We need 300,000 yellow, hand-swappable trays a year to hold 96 pipette tips, 8 × 12 at 9 mm pitch, in a box steamed at 121 °C; tips fit 5.8 mm holes under collars from 6.4 mm, hang 49 mm, stand 11 mm, and are mounted at 15 N each, up to twelve in a row. Heights run from the bench, x and y from the box's centre: the tub's floor is at 1.8 and its rim at 43, 83.8 × 125.8 mm outside and 81 × 123 inside, with 1.1 mm ribs outside at x 0, ±20.7 and y ±16, ±39.7, 23 mm wide ledges at x ±42.15 with undersides at 37.7, a 10 mm wide catch at the front out to x 45.3, top at 38, and hinge pads behind up to 40.25, with cheeks that rise to 42.75 from x −43.3 outward. The lid's rim rests on the tray at 44, opening 82 × 124 mm, ceiling at 64.3, with ribs at y ±48 that end at 52.55 over the deck's long edges. Its latch hangs at the front from x 45.55 outward, and a 9 mm wide barb on it hooks under the catch, in to x 43.45.

Floor, ceiling and the lid's ribs leave the deck little choice. At 52.3 mm the longest tip clears the floor by 1.5 mm and the lid by 1 mm, and the deck itself clears the ribs by 0.25 mm.

I mould it in yellow medical polypropylene, which takes the steam and lets the tray carry its own springs. The deck is 1.2 mm thick. Eleven cross ribs and three long ones, 0.9 mm at the root and 12.6 mm deep in the middle, carry the mounting load to a 1 mm skirt. The hole mouths open to 6.0 mm, which still leaves a flat seat for a 6.4 mm collar.

A flange rests on the rim and turns down over it as a band, notched for the tub's ribs. On each long side a 0.8 mm tab carries two hooks that reach 0.7 mm under the ledge. They are ramped both ways, so the tray presses in and pulls out. Windows above the hooks let the mould form them in a straight pull. Both tabs are notched for the catch, so the tray can go in either way round.

The model, in CadQuery:

```python
"""Tray."""

from math import radians, tan
import cadquery as cq

WIDTH = 86
LENGTH = 128
CORNER = 4
DRAFT, RIB_DRAFT, EDGE, PLAY = 1, 0.6, 0.8, 0.25
WINDOW, RELIEF = 1.2, 0.1  # the blades of steel over the tray's hooks, and how far a blade cuts into its arm
SHUT_OFF = 3  # lean of the edges of tabs, hooks and windows, along which cavity and core shut
RIM = 43
RIM_INSET = 1.1
BASE_WALL = 1.4
END_RIBS = (-20.7, 0, 20.7)
SIDE_RIBS = (-39.7, -16, 16, 39.7)
RIB = 1.1
RIB_THIN = 0.65
CATCH_W = 10
CATCH_TOP = 38
SEAT, BAND_FOOT, BAND, BAND_LEAD = 44, 40.5, 0.85, 0.3  # the lid sits on the flange at SEAT
DECK, DECK_WALL, SKIRT_WALL, SKIRT_FOOT, SKIRT_TOP = 52.3, 1.2, 1, 2.3, 3.7  # tips may hang 49 under the deck and stand 11 above it
COLUMNS, ROWS, PITCH, HOLE_D, HOLE_MOUTH, HOLE_LEAD = 8, 12, 9, 5.8, 6, 0.5  # holes for 200 uL tips, at 9 mm pitch
BAND_RIBS, BAND_RIB_H = (-54.5, -48, 48, 54.5), 0.2
WEB, WEB_FOOT, WEB_SLOPE, LONG_WEBS = 0.9, 38.5, 70, 3  # ribs under the deck
TAB_W, TAB_X, TAB_WALL, TAB_FOOT, TAB_SLIT = 23, 42.4, 0.8, 35.5, 1
TAB_LIP_X, TAB_LIP, TAB_LEAN, TAB_LEAD = 44.4, 0.9, 0.1, 0.5
HOOK_Y, HOOK_W, HOOK_X, HOOK_Z, HOOK_SLOPE = 9.5, 3, 41.45, 37.15, 25
LUG_LEAD = 2


def outline(inset, corner=None):
    """The plan of the box, so far inside the tray's band."""
    return (
        cq.Sketch()
        .rect(WIDTH - 2 * inset, LENGTH - 2 * inset)
        .vertices()
        .fillet(corner or CORNER - inset)
        .reset()
    )


def fin(*levels):
    """A drafted plate through its levels (z, size in x, size in y)."""
    sections = [cq.Sketch().rect(*size).moved(cq.Location((0, 0, z))) for z, *size in levels]
    return cq.Workplane().placeSketch(*sections).loft(ruled=True)


def bar(plane, points, reach):
    """A profile that reaches equally far to both sides of its plane."""
    return cq.Workplane(plane).workplane(offset=-reach).polyline(points).close().extrude(2 * reach)


def lane(width, level, foot, top):
    """A slice across the box, so wide at level, that narrows toward its foot by the shut-off angle."""
    return fin(*[(z, 2 * WIDTH, width + 2 * (z - level) * tan(radians(SHUT_OFF))) for z in (foot, top)])


def blade(tip, arm, width, foot, top):
    """Room for steel that reaches down in front of an arm: it shuts on three sides, and the fourth forms the arm."""
    shut, draft = ((top - foot) * tan(radians(angle)) for angle in (SHUT_OFF, RIB_DRAFT))
    profile = [(tip, foot), (arm, foot), (arm + draft, top), (tip - shut, top)]
    return bar("XZ", profile, width).intersect(lane(width, foot, foot, top))


def skirt(inset, top):
    """The tray's raised body, so far inside its outer face."""
    lean = (SKIRT_TOP - SKIRT_FOOT) / (DECK - SEAT)
    sections = [
        outline(inset + SKIRT_FOOT + lean * (z - SEAT), CORNER - RIM_INSET - inset).moved(cq.Location((0, 0, z)))
        for z in (RIM, top)
    ]
    return cq.Workplane().placeSketch(*sections).loft()


def catch_notch():
    """Each tab straddles the base's catch, so the tray fits either way round."""
    return fin((TAB_FOOT, 2 * WIDTH, CATCH_W + 2 * (PLAY + BAND_LEAD)), (CATCH_TOP + PLAY, 2 * WIDTH, CATCH_W + 2 * PLAY))


def tabs():
    """A sprung tab on each long side. Fingers under the lips ease the hooks free and lift the tray."""
    back, face = TAB_X + TAB_LEAN, TAB_X + TAB_WALL
    profile = [
        (TAB_X, SEAT), (back, TAB_FOOT + TAB_LEAD), (back + TAB_LEAD, TAB_FOOT), (TAB_LIP_X, TAB_FOOT),
        (TAB_LIP_X, TAB_FOOT + TAB_LIP), (face + TAB_LEAN, TAB_FOOT + TAB_LIP + PLAY), (face, SEAT),
    ]
    return (
        bar("XZ", profile, TAB_W)
        .mirror("YZ", union=True)
        .intersect(lane(TAB_W, SEAT, TAB_FOOT, SEAT))
        .cut(catch_notch())
    )


def hook_windows():
    """The flange is open above each hook, for the steel that forms it."""
    return (
        blade(TAB_X + RELIEF - WINDOW, TAB_X + RELIEF, HOOK_W, HOOK_Z, SEAT)
        .translate((0, HOOK_Y, 0))
        .mirror("XZ", union=True)
        .mirror("YZ", union=True)
    )


def hooks():
    """Two hooks on each tab, ramped both ways: the tray is pressed in and pulled out."""
    back = TAB_X + 0.3
    top = HOOK_Z + 0.1 + (back - HOOK_X) * tan(radians(HOOK_SLOPE))
    profile = [(back, top), (HOOK_X, HOOK_Z + 0.1), (HOOK_X, HOOK_Z - 0.1), (back, TAB_FOOT + 0.8 * TAB_LEAD)]
    return (
        bar("XZ", profile, TAB_W)
        .intersect(lane(HOOK_W, HOOK_Z, TAB_FOOT, SEAT))
        .translate((0, HOOK_Y, 0))
        .mirror("XZ", union=True)
        .mirror("YZ", union=True)
    )


def lugs():
    """The middle ribs end in lugs with a lead-in: they centre the tray, and back the base's walls against hooks and latch."""
    body = cq.Workplane()
    for plane, size, lean, reach in (("XZ", WIDTH, RELIEF / 4, PITCH), ("YZ", LENGTH, PLAY, 2 * PITCH)):
        out = size / 2 - RIM_INSET - BASE_WALL - PLAY
        side = [(out, RIM), (out - lean, BAND_FOOT), (out - lean - LUG_LEAD, WEB_FOOT)]
        body = body.union(bar(plane, [(-u, z) for u, z in side] + side[::-1], reach + WEB))
    return body


tray = skirt(0, DECK).faces(">Z").edges().fillet(EDGE)

# Flange, turned down over the base's rim as a band, ribbed near the corners and with a lead-in
tray = tray.union(
    cq.Workplane(origin=(0, 0, SEAT)).placeSketch(outline(0)).extrude(BAND_FOOT - SEAT, taper=DRAFT)
)
band_rib = fin((BAND_FOOT, WIDTH + BAND_RIB_H, RIB_THIN), (SEAT, WIDTH + 2 * BAND_RIB_H, RIB))
for y in BAND_RIBS:
    tray = tray.union(band_rib.translate((0, y, 0)))
tray = tray.cut(cq.Workplane(origin=(0, 0, BAND_FOOT)).placeSketch(outline(BAND)).extrude(RIM - BAND_FOOT))
tray = tray.newObject(tray.faces("<Z").val().innerWires()[0].Edges()).chamfer(BAND_LEAD)

# Notches for the base's ribs, and beside the tabs
gap, mouth = RIB + 2 * PLAY, RIB + 2 * (PLAY + BAND_LEAD)
end_notch = fin((BAND_FOOT, mouth, 2 * LENGTH), (RIM, gap, 2 * LENGTH))
for x in END_RIBS:
    tray = tray.cut(end_notch.translate((x, 0, 0)))
side_notch = fin((BAND_FOOT, 2 * WIDTH, mouth), (RIM, 2 * WIDTH, gap))
for y in SIDE_RIBS:
    tray = tray.cut(side_notch.translate((0, y, 0)))
tray = tray.cut(cq.Workplane().box(2 * WIDTH, TAB_W + 2 * TAB_SLIT, RIM, centered=(True, True, False)))
tray = tray.cut(skirt(SKIRT_WALL, DECK - DECK_WALL))
tray = tray.faces("|Z").faces(">Z[-2]").edges().fillet(EDGE / 2)

# A rib between every two rows of holes, tied by three along the tray
webs = cq.Workplane(origin=(0, 0, DECK - DECK_WALL))
for counts, size in (((LONG_WEBS, 1), (WEB, LENGTH)), ((1, ROWS - 1), (WIDTH, WEB))):
    webs = (
        webs.rarray(2 * PITCH, PITCH, *counts)
        .rect(*size)
        .extrude(WEB_FOOT - DECK + DECK_WALL, taper=RIB_DRAFT)
    )
inner_width, inner_length = (size - 2 * (SKIRT_FOOT + SKIRT_WALL) for size in (WIDTH, LENGTH))
slope = 2 * (RIM - WEB_FOOT) * tan(radians(WEB_SLOPE))
room = (
    skirt(SKIRT_WALL / 2, DECK)
    .union(fin((WEB_FOOT, inner_width - slope, inner_length - slope), (RIM, inner_width, inner_length)))
    .union(lugs())
)
tray = tray.union(webs.intersect(room))

# Tip holes, with a lead-in that leaves a flat seat for collars from 6.4
hole = (
    cq.Workplane("XZ")
    .polyline([
        (0, DECK - DECK_WALL), (HOLE_D / 2, DECK - DECK_WALL), (HOLE_D / 2, DECK - HOLE_LEAD),
        (HOLE_MOUTH / 2, DECK), (0, DECK),
    ])
    .close()
    .revolve(360, (0, 0), (0, 1))
    .val()
)
tray = tray.cut(cq.Workplane().rarray(PITCH, PITCH, COLUMNS, ROWS).eachpoint(lambda loc: hole.moved(loc)))

tray = tray.union(tabs()).cut(hook_windows()).union(hooks())

result = tray
```
